A small soccer robot needs a holder in its torso for the battery and three circuit boards. Measured from the middle of the torso floor's underside (x sideways, y rearward, z up), the 72 x 34 x 29.5 mm, 150 g pack slides in from the front, where a cover closes at y = -27.5; foam squeezed to 2 mm lies above and in front of it. Two servos below offer flanges at z = 34 with M2.5 threads at x ±47, y ±15, and pads between them that rise to z = 36. The power board's front face is at y = 22.5, fixed at x ±34, z 41 and 66; the controller board's underside is at z = 75.6, fixed at x ±23.5, y -21 and 5; a sensor board stands at x = 43.5, fixed at y -2, z 45.5 and 60.5. Falls stop the robot at about 40 g, and ten holders are needed a year.

One pack and three boards in three directions mean a box with posts on three faces. Ten a year don't pay for a mould, so it is printed in PA12 powder, which needs no supports under the posts.

The walls are 1.5 mm. Inside it is 74 mm wide and 31.5 high, which leaves 2 mm of play each way, and the mouth is flared by 0.6 mm. The underside lies at z = 36.1, just over the servos' pads, so two 3 mm ears reach down to the flanges at z = 34. In a fall the pack pushes with 0.15 × 9.81 × 40 = 59 N, or 15 N across each of the four screws. Its middle lies 18 mm above the flanges, so a fall on the back also pulls at the two front screws, 30 mm ahead of the rear ones, with 59 × 18 / 30 = 35 N, or 18 N each.

The posts are 6 mm thick with 1.75 mm pilot holes, 5.5 deep, for tapping screws. Notches 18 mm high and 16.5 deep at both ends bare almost half the pack's depth, so that finger and thumb can pull it out; its leads leave there too. The rear wall has a 48 x 18.5 mm window.

The part in CadQuery (millimetres):

```python
"""Battery box. Stands on the yaw servos, open toward the chest cover; its posts carry the boards."""

import cadquery as cq

HIP_X = 40
CASE_FACE = 16
LEG_ROW = 15
LEG_HOLES = (7, -5, -17, -29)
LEG_PAD_H = 2
M25_CLEAR = 2.7
TAPPING_PILOT = 1.75
PILOT_DEPTH = 6
LEAD_IN = 0.6  # flare of the mouth that takes the pack
PLATE, PANEL = 2, 1.5  # thickness of the torso's floor, and of its front cover
YAW_SERVO_Z = PLATE + CASE_FACE
TORSO_FRONT = -29
INSIDE_FRONT = TORSO_FRONT + PANEL
BATTERY, BOX_WALL, BOX_PLAY, BOX_EAR_T, FINGER_NOTCH = (72, 34, 29.5), 1.5, 2, 3, (16.5, 18)
BOX_W, BOX_H = BATTERY[0] + BOX_PLAY + 2 * BOX_WALL, BATTERY[2] + BOX_PLAY + 2 * BOX_WALL
BOX_FRONT, BOX_Z = INSIDE_FRONT + BOX_PLAY, YAW_SERVO_Z + CASE_FACE + LEG_PAD_H + 0.1
BOX_BACK = BOX_FRONT + BATTERY[1] + BOX_WALL
POST_D = 6
POST_H = 5
POWER_AT = (0, 22.5, 48)
POWER_HOLES = [(x, y) for x in (-34, 34) for y in (-7, 18)]
CONTROL_Y = -2
CONTROL_HOLES = [(x, y) for x in (-23.5, 23.5) for y in (-19, 7)]
IMU_AT = (-2, 53)
IMU_PITCH = 15

POWER_FACE = cq.Plane(origin=POWER_AT, xDir=(-1, 0, 0), normal=(0, 1, 0))
CONTROL_FACE = cq.Plane(origin=(0, CONTROL_Y, BOX_Z + BOX_H + POST_H), xDir=(1, 0, 0), normal=(0, 0, 1))
IMU_FACE = cq.Plane(origin=(BOX_W / 2 + POST_H, *IMU_AT), xDir=(0, 1, 0), normal=(1, 0, 0))
IMU_HOLES = [(0, -IMU_PITCH / 2), (0, IMU_PITCH / 2)]

w, ear_z, middle, (reach, notch) = BOX_W / 2, YAW_SERVO_Z + CASE_FACE, BOX_Z + BOX_H / 2, FINGER_NOTCH
inner_w, inner_h = BOX_W - 2 * BOX_WALL, BOX_H - 2 * BOX_WALL

case = (
    cq.Workplane("XZ", origin=(0, BOX_BACK, middle))
    .rect(BOX_W, BOX_H)
    .extrude(BOX_BACK - BOX_FRONT)
    .edges("|Y")
    .fillet(1)
)

ear_in, ear_out = w - BOX_WALL, HIP_X + 11
ears = (
    cq.Workplane("XY", origin=(0, 0, ear_z))
    .pushPoints([(s * (ear_in + ear_out) / 2, 0) for s in (1, -1)])
    .rect(ear_out - ear_in, 38)
    .extrude(BOX_EAR_T)
    .edges("|Z")
    .fillet(2)
)

cavity = cq.Workplane("XZ", origin=(0, BOX_BACK - BOX_WALL, middle)).rect(inner_w, inner_h).extrude(50)

window = (
    cq.Workplane("XZ", origin=(0, 0, middle))
    .rect(48, BOX_H - 16)
    .extrude(-20)
    .edges("|Y")
    .fillet(4)
)

lead_in = (
    cq.Workplane("XZ", origin=(0, BOX_FRONT + LEAD_IN, middle))
    .rect(inner_w, inner_h)
    .workplane(offset=LEAD_IN)
    .rect(inner_w + 2 * LEAD_IN, inner_h + 2 * LEAD_IN)
    .loft(combine=True)
)

# for finger and thumb, and the pack's leads
notch_front, notch_back = TORSO_FRONT - 5, BOX_FRONT + reach
notches = (
    cq.Workplane("YZ", origin=(0, (notch_front + notch_back) / 2, middle))
    .rect(notch_back - notch_front, notch)
    .extrude(w, both=True)
    .edges("|X")
    .fillet(6)
)

ear_holes = (
    cq.Workplane("XY", origin=(0, 0, ear_z + BOX_EAR_T))
    .rarray(2 * (HIP_X + LEG_HOLES[0]), 2 * LEG_ROW, 2, 2)
    .circle(M25_CLEAR / 2)
    .extrude(-300)
)

part = case.union(ears).cut(cavity).cut(window).cut(lead_in).cut(notches).cut(ear_holes)

for face, points, height in (
    (POWER_FACE, POWER_HOLES, POWER_AT[1] - BOX_BACK),
    (CONTROL_FACE, CONTROL_HOLES, POST_H),
    (IMU_FACE, IMU_HOLES, POST_H),
):
    posts = cq.Workplane(face).pushPoints(points).circle(POST_D / 2).extrude(-height)
    pilots = cq.Workplane(face).pushPoints(points).circle(TAPPING_PILOT / 2).extrude(-(PILOT_DEPTH - 0.5))
    part = part.union(posts).cut(pilots)

result = part
```
